Background: a racing quadcopter's brushless motor, whose outside turns. This is the fixed part that holds bearings and stator on the arm. Heights are from the arm's top face.

Requirements:
- Two ball bearings, 4 x 9 x 4 mm, at 0 to 4 and 9 to 13 mm. The shaft pulls the lower one up with 13 N; a crash pushes the upper one down.
- Stator with an 11 mm bore, at 5 to 12 mm, bonded on. Its windings start at 3.5 mm.
- The turning ring, 25 mm inside and 27.6 mm outside, starts at 3.4 mm.
- M3 screws from below reach 3 mm above the arm, two to a motor: on a 19 mm circle on two of the arms and on a 16 mm circle on the other two, the pairs at right angles and each 45 degrees from the arm.
- Three wires, 1.8 mm thick and side by side at 2 mm pitch, leave sideways along the arm.
- 28,000 rpm, torque up to 0.14 N m, heat from the windings, dust.
- 6,000 a year.

Both bearings must share one axis at 28,000 rpm, so the part is turned from 7075 bar and the openings are then milled. The alloy keeps the thin tube stiff and carries heat to the foot.

The bearing seats are 8.995 mm to JS6. With a 9 mm bearing of normal class, up to 0.008 mm under size, the fit runs from 0.0095 mm tight to 0.0075 mm loose, and the aluminium loosens it further as it warms. So both outer rings are set in retaining compound. Between them the bore drops to 8 mm. Its two shoulders stop the lower bearing moving up and the upper one moving down, which are the two loads named.

The tube is 10.95 mm outside, leaving 0.025 mm all round for the stator's adhesive and a wall of about 1 mm. A 12.6 mm step sets the stator at 5 mm.

The foot is a 27 mm disc, 3 mm thick: full thread for the screws, and 0.4 mm below the turning ring. Four windows lighten it and let air at the windings. They leave spokes 6 mm wide, with 1.5 mm beside each screw. A 6.6 mm gate in the rim lets the wires out.

The model, in CadQuery:

```python
"""Motor base."""

import cadquery as cq

FOOT_LONG, FOOT_SHORT, FOOT_TURN = 19, 16, 45  # standard 16 x 19 mm M3 motor foot
BASE_D, BASE_FOOT_D, BASE_HIGH, BASE_RIM = 27, 24, 3, 1.2
BASE_WINDOW, BASE_SPOKE, WIRE_GATE, WINDOW_R = (7, 11.2), 6, 6.6, 1.1
BEARING_WIDE = 4
SEAT_D, SHOULDER_D, TUBE_D, TUBE_STEP_D, TUBE_TOP = 8.995, 8, 10.95, 12.6, 13
STATOR_Z = 5
LEAD_IN = 0.3


def turned(profile):
    """A round piece from its half section (radius, height)."""
    return cq.Workplane("XZ").polyline(profile).close().revolve(360, (0, 0, 0), (0, 1, 0))


def windows(radii, spoke, turn, corner, high):
    """The openings between four straight spokes."""
    spokes = (
        cq.Workplane("XY")
        .rect(4 * radii[1], spoke)
        .extrude(high)
        .union(cq.Workplane("XY").rect(spoke, 4 * radii[1]).extrude(high))
    )
    return (
        cq.Workplane("XY")
        .circle(radii[1])
        .circle(radii[0])
        .extrude(high)
        .cut(spokes)
        .edges("|Z")
        .fillet(corner)
        .rotate((0, 0, 0), (0, 0, 1), turn)
    )


def base_windows():
    return windows(BASE_WINDOW, BASE_SPOKE, FOOT_TURN, WINDOW_R, BASE_HIGH)


seat, tube, upper = SEAT_D / 2, TUBE_D / 2, TUBE_TOP - BEARING_WIDE
outside = [
    (BASE_FOOT_D / 2, 0),
    (BASE_D / 2, BASE_HIGH - BASE_RIM),
    (BASE_D / 2, BASE_HIGH),
    (TUBE_STEP_D / 2, BASE_HIGH),
    (TUBE_STEP_D / 2, STATOR_Z),
    (tube, STATOR_Z),
    (tube, TUBE_TOP - LEAD_IN),
    (tube - LEAD_IN, TUBE_TOP),
]
inside = [
    (seat + LEAD_IN, TUBE_TOP),
    (seat, TUBE_TOP - LEAD_IN),
    (seat, upper),
    (SHOULDER_D / 2, upper),
    (SHOULDER_D / 2, BEARING_WIDE),
    (seat, BEARING_WIDE),
    (seat, LEAD_IN),
    (seat + LEAD_IN, 0),
]

# the leads leave here
wire_gate = (
    cq.Workplane("XY")
    .center(-BASE_D / 2, 0)
    .rect(BASE_D - sum(BASE_WINDOW), WIRE_GATE)
    .extrude(BASE_HIGH)
)

base = turned(outside + inside).cut(base_windows()).cut(wire_gate)
for k, d in enumerate((FOOT_LONG, FOOT_SHORT)):
    foot_holes = (
        cq.Workplane("XY")
        .polarArray(d / 2, FOOT_TURN + 90 * k, 360, 2)
        .circle(1.5)
        .extrude(BASE_HIGH)
    )
    base = base.cut(foot_holes)

result = base
```
